- Carries a track's hydraulic drive behind the end of a welded steel frame.
- Datum: the sprocket's axis, at the drive's mounting face.
- Frame's end plate: flat, 270 mm in front of the axis.
- A U-shaped steel guard band encloses the plate's edge: 143 mm inside radius round the axis, with straight sides running to the end plate.
- Drive: 210 mm spigot; flange 274 mm across and 25 mm thick, with 12 tapped M16 holes on a 244 mm circle. It comes from outside; its screws go in from the inner side.
- Loads: 14,800 N m of torque, and a 62 kN chain pull toward the end plate, 75 mm outside the mounting face.
- The drive must sit true although the frame warps in welding.
- Outdoors, in mud. 300 a year.

The chain pulls outside the plate and bends it: 62 kN × 84.5 mm = 5.2 kN m. On 286 × 25 mm of S355 that is 176 MPa. Direct pull and torque bring it to about 230 MPa, without counting the guard band. So the plate is 25 mm thick.

Its outline is a D that fills the band and meets the end plate. It is laser-cut with an undersized bore. Face, bore and screw holes are machined once the frame is welded, because the heat would pull them out of true.

The face is a recess 278 mm across and 3 mm deep, which takes the 274 mm flange and leaves 22 mm under the screws. It stays unpainted: each screw must hold 14,800 / 0.122 / 12 = 10 kN from the torque by friction, plus 5 kN from the chain's pull, and paint would settle. The bore has a 1 mm lead-in for the spigot.

The model, in build123d:

```python
"""Drive plate. Seat and face are machined together on the welded frame, and stay free of paint.

The origin is on the sprocket's axis, at the plate's inner side. z runs outward, with the drive's mounting face at z = 22; the end plate lies toward -x.
"""

import math
from build123d import *

SPROCKET_Y = 3050
END_T = 30
FRAME_L = 2750
DRIVE_PLATE_X, DRIVE_PLATE_R, DRIVE_FACE_X, DRIVE_FACE_D = (-97, -72), 143, -75, 278
DRIVE_SPIGOT_D = 210
DRIVE_CIRCLE = 244
DRIVE_BOLTS = 12


def polar(radius, angle):
    return radius * math.cos(math.radians(angle)), radius * math.sin(math.radians(angle))


def bolt_circle(diameter, count, first=15):
    return [polar(diameter / 2, first + 360 * k / count) for k in range(count)]


DRIVE_REACH = SPROCKET_Y - FRAME_L - END_T


def d_shape(radius):
    """Runs from the end plate round the sprocket's axis."""
    with BuildSketch() as shape:
        Rectangle(DRIVE_REACH, 2 * radius, align=(Align.MAX, Align.CENTER))
        Circle(radius)
    return shape.sketch


back, front = DRIVE_PLATE_X
with BuildPart() as plate:
    extrude(d_shape(DRIVE_PLATE_R), amount=front - back)
    with Locations((0, 0, front - back)):
        Hole(DRIVE_FACE_D / 2, front - DRIVE_FACE_X)
    with Locations((0, 0, DRIVE_FACE_X - back)):
        CounterSinkHole(DRIVE_SPIGOT_D / 2, DRIVE_SPIGOT_D / 2 + 1, counter_sink_angle=90)
    with Locations(*bolt_circle(DRIVE_CIRCLE, DRIVE_BOLTS)):
        Hole(17.5 / 2)

result = plate.part
```
